A gearmotor bolts to a mounting block inside a robot's frame, and its gear must mesh with one on the wheel's axle. Take the axle's centreline as datum. The block's rear face lies 38.1 mm from it and can't move, because its screws follow the frame's hole grid. The motor's face has to lie at 41.1 mm. Fill the difference.

The motor has a 22 mm pilot, 6.35 mm high, which must still reach the block's 22.05 mm bore and be centred there. Four 10-32 screws run from the block into the motor at ±6.35 and ±19.05 mm from its axis. They carry 1.2 N m of stall torque and a 0.4 kg motor. The frame leaves 23.8 mm above the motor's axis and to either side of it. Quantity: 2,000 a year.

The gap is 41.1 − 38.1 = 3 mm, a stock sheet thickness, so the part is a flat plate lasered from 3 mm 5052 aluminium with no machining on its faces. Plastic would creep under the four screws and let the gear's position drift.

The bore is 22.4. It clears the pilot, so that only the block's closer bore centres the motor; 3.35 of the pilot still reaches into it. Four 5.1 holes clear the screws, which clamp the plate and carry the torque by friction through its faces.

The outline is 47.2 square with 4 mm corners. That leaves about 0.2 a side in the opening and supports the motor's face right out to the screws. Being symmetrical, it can be fitted either way up and either face forward.

The model, in FreeCAD:

```python
"""Motor spacer. The origin is on the motor's axis; z = 0 is the face against the motor, 41.1 from the axle's centreline, and +Z points to the axle."""

import FreeCAD as App
import Part
from FreeCAD import Vector

INCH = 25.4
GRID = INCH / 2
HOLE_D = 5.1
INNER_ROW, OUTER_ROW = GRID / 2, 1.5 * GRID
MOTOR_SPACER_T, MOTOR_SPACER_SIDE, MOTOR_SPACER_BORE = 3, 47.2, 22.4
FLANGE_CORNER_R = 4
FACE_SCREWS = [(a * INNER_ROW, b * OUTER_ROW) for a in (-1, 1) for b in (-1, 1)]

# Sets the gearmotor back from its block
spacer = Part.makeBox(
    MOTOR_SPACER_SIDE,
    MOTOR_SPACER_SIDE,
    MOTOR_SPACER_T,
    Vector(-MOTOR_SPACER_SIDE / 2, -MOTOR_SPACER_SIDE / 2, 0),
)
corners = [e for e in spacer.Edges if e.BoundBox.ZLength > MOTOR_SPACER_T / 2]
spacer = spacer.makeFillet(FLANGE_CORNER_R, corners)

holes = [Part.makeCylinder(MOTOR_SPACER_BORE / 2, MOTOR_SPACER_T)]
for x, y in FACE_SCREWS:
    holes.append(Part.makeCylinder(HOLE_D / 2, MOTOR_SPACER_T, Vector(x, y, 0)))
spacer = spacer.cut(holes)

result = spacer
Part.show(result)
```
